- Carries the light source and circuit board of a servo motor's optical encoder, in line with a glass disc on the shaft.
- Datum: rear bracket's face, on the axis; z rearward.
- Bracket: centring boss 31.94, 1.8 high; M2.5 threads at radius 20.4 and 0, 120, 240°; 2.5 dowel at 180°, 3.5 high. Room inside a 49.2 mm ring.
- Disc: 30 mm, z 10.3 to 11.3; hub 11 mm, with a 14.5 flange from z 9.1. Tracks at radius 12.6.
- At 315° on that radius: a 4.7 mm LED can, 4.7 high above its 5.4 flange, then a glass mask 5.5 × 6 × 0.5 with 1.2 corner chamfers, 0.5 from the disc.
- Board: 46 mm, front face at z 14.7; M2 screws at radius 19.8 and 30, 150, 270°; 2.5 dowels at 55 and 210°.
- Up to about 100 °C. 50,000 a year.

What matters is that mask, board and centring bore lie true to each other. I cast the shape in aluminium and cut those faces afterwards.

The foot is a disc 47.6 mm across and 4.2 thick, with a 32 mm recess that centres on the bracket's boss. Five posts of 5.8 mm rise to z 14.7: three are tapped for the board's screws and two take its dowels. 

A guard wall round the disc reaches z 11.8, past the glass, and is open for almost 60° at the light source. Ribs tie it to the posts.

The LED goes in from below until its flange stops at z 4.3. A slot there leads its wires out. The can ends at z 9.0, under the mask's floor at 9.3, so the 0.5 mm mask tops out at 9.8 and leaves the 0.5 mm gap. Its pocket has 0.1 mm of play and a chamfered lead-in.

The model, in CadQuery:

```python
"""Encoder base."""

from math import cos, radians, sin, tan
import cadquery as cq

BODY = 60
STOCK = 0.5
CORE_DRAFT = 3
CAST_R = 0.8
DOWEL_D = 2.5
DOWEL_TIGHT = 0.02
DOWEL_PLAY = 0.05
DOWEL_DRILL = 2.3
CLEAR = {2: 2.4, 2.5: 2.9, 3: 3.4}
PITCH = {2: 0.4, 2.5: 0.45, 3: 0.5, 5: 0.8}
HUB_BOSS_D = 32
BASE_SCREW_R = 20.4
BASE_D, BASE_T, BASE_SKIRT, BASE_HOLE, BASE_DOWEL_ANGLE = 47.6, 4.2, 2, 13, 180
POST_R, POST_D, POST_H, POST_ANGLE, POST_TAP = 19.8, 5.8, 14.7, 30, 5.2
DOWEL_ANGLES, DOWEL_SEAT = (55, 210), 4.5  # unevenly spaced: the board goes on in one way only
GUARD_R, GUARD_H, GUARD_GAP = (15.3, 17.3), 11.8, 66
TRACK_R, LED_ANGLE, LED_BOSS_D, LED_BOSS_H, LED_SLOT, LED_SEAT = 12.6, 315, 9.6, 9.7, 6, 4.3
LED_D = 4.7
MASK = (5.5, 6, 0.5)
MASK_SEAT = 9.3
MASK_PLAY = 0.1
MASK_CORNER = 1.1
MASK_LEAD_IN = 0.2


def polar(r, angle):
    return r * cos(radians(angle)), r * sin(radians(angle))


def slope(length, angle):
    return length * tan(radians(angle))


BASE_HOLES = [polar(BASE_SCREW_R, 120 * k) for k in range(3)]
POSTS = [polar(POST_R, POST_ANGLE + 120 * k) for k in range(3)]
DOWEL_POSTS = [polar(POST_R, angle) for angle in DOWEL_ANGLES]
BASE_DOWEL = polar(BASE_SCREW_R, BASE_DOWEL_ANGLE)
LED = polar(TRACK_R, LED_ANGLE)


def level(z):
    return cq.Workplane("XY", origin=(0, 0, z))


def turned(*points, angle=360):
    """A round piece from half of its section, from (radius, z) corners; a third number rounds that corner."""
    corners = [p[:2] for p in points]
    half = cq.Sketch().polygon(corners + corners[:1])
    for p in points:
        if len(p) > 2:
            half = half.vertices(cq.selectors.NearestToPointSelector((p[0], p[1], 0))).fillet(p[2]).reset()
    return cq.Workplane("XZ").placeSketch(half).revolve(angle, (0, 0, 0), (0, 1, 0))


def circles(z, places, d):
    return level(z).pushPoints(places).circle(d / 2)


def bosses(z, places, d, height):
    """Cast bosses that stand on the level z, drafted, with a fillet at the root."""
    boss = turned((0, -0.2), (d / 2 + CAST_R, -0.2), (d / 2 + CAST_R, 0), (d / 2, 0, 0.7 * CAST_R),
                  (d / 2 - slope(height, CORE_DRAFT), height), (0, height)).val()
    return level(z).pushPoints(places).eachpoint(lambda loc: boss.moved(loc), True)


def tap_drill_depth(d, depth):
    return depth + 2 * PITCH[d]


def tapped(z, places, d, depth):
    """Blind tapped holes down from the level z: the thread, the tap drill under it and the drill's point."""
    core, deep = (d - PITCH[d]) / 2, tap_drill_depth(d, depth)
    hole = turned((0, 0), (d / 2, 0), (d / 2, -depth), (core, -depth), (core, -deep), (0, -deep - slope(core, 31))).val()
    return level(z).pushPoints(places).eachpoint(lambda loc: hole.moved(loc), True)


def encoder_base_casting():
    rim = BASE_D / 2
    casting = turned((HUB_BOSS_D / 2 - 0.3, -STOCK), (rim, -STOCK), (rim - 0.2, BASE_T), (BASE_HOLE / 2, BASE_T),
                     (BASE_HOLE / 2 + 0.3, BASE_SKIRT - STOCK), (HUB_BOSS_D / 2 - 0.6, BASE_SKIRT - STOCK, CAST_R))
    inner, outer = GUARD_R
    lean = slope(GUARD_H - BASE_T, CORE_DRAFT)
    guard = turned((inner - 1, BASE_T - 1), (outer + 1, BASE_T - 1), (outer + 1, BASE_T), (outer, BASE_T, CAST_R),
                   (outer - lean, GUARD_H), (inner + lean, GUARD_H), (inner, BASE_T, CAST_R), (inner - 1, BASE_T),
                   angle=360 - GUARD_GAP)
    casting = casting.union(guard.rotate((0, 0, 0), (0, 0, 1), LED_ANGLE + GUARD_GAP / 2))
    for side in (1, -1):  # round ends
        end = polar((inner + outer) / 2, LED_ANGLE + side * GUARD_GAP / 2)
        casting = casting.union(bosses(BASE_T, [end], outer - inner + 0.6, GUARD_H - BASE_T))
    pull = (outer + 0.2) / POST_R
    ribs = [(x * pull, y * pull) for x, y in POSTS + DOWEL_POSTS]
    return (
        casting
        .union(bosses(BASE_T, ribs, POST_D - 1.6, GUARD_H - BASE_T))  # ribs from guard to post
        .union(bosses(BASE_T, POSTS + DOWEL_POSTS, POST_D, POST_H + STOCK - BASE_T))
        .union(bosses(BASE_T, [LED], LED_BOSS_D, LED_BOSS_H + STOCK - BASE_T))
    )


seat = HUB_BOSS_D / 2
base = (
    encoder_base_casting()
    .cut(turned((0, -1), (BODY, -1), (BODY, 0), (seat + 0.3, 0), (seat, 0.3), (seat, BASE_SKIRT), (0, BASE_SKIRT)))
    .cut(level(POST_H).rect(2 * BODY, 2 * BODY).extrude(5))
    .cut(circles(LED_BOSS_H, [LED], LED_BOSS_D).extrude(1))
)

# pocket for the mask
pocket = (
    cq.Workplane(cq.Plane(origin=(*LED, MASK_SEAT), xDir=(*LED, 0), normal=(0, 0, 1)))
    .rect(MASK[0] + MASK_PLAY, MASK[1] + MASK_PLAY)
    .extrude(1)
    .edges("|Z")
    .fillet(MASK_CORNER)
)
base = base.cut(pocket)
boss_top = base.faces(cq.selectors.NearestToPointSelector((*LED, LED_BOSS_H))).val()
base = base.newObject(boss_top.innerWires()[0].Edges()).chamfer(MASK_LEAD_IN)
base = base.cut(circles(0, [LED], LED_D + 0.1).extrude(MASK_SEAT))

# the LED goes in from below, up to its flange; its tab and wires lie in this slot
slot = (
    cq.Workplane(cq.Plane(origin=(*polar(TRACK_R + BASE_D / 4, LED_ANGLE), 0), xDir=(*LED, 0), normal=(0, 0, 1)))
    .slot2D(BASE_D / 2 + LED_SLOT, LED_SLOT)
    .extrude(LED_SEAT)
)
base = (
    base.cut(slot)
    .cut(circles(0, BASE_HOLES, CLEAR[2.5]).extrude(BASE_T))
    .cut(circles(0, [BASE_DOWEL], DOWEL_D + 2 * DOWEL_PLAY).extrude(BASE_T))
    .cut(circles(POST_H, DOWEL_POSTS, DOWEL_D - DOWEL_TIGHT).extrude(-DOWEL_SEAT))
    .cut(circles(POST_H, DOWEL_POSTS, DOWEL_DRILL).extrude(-DOWEL_SEAT - 1))
    .cut(tapped(POST_H, POSTS, 2, POST_TAP))
)

result = base
```
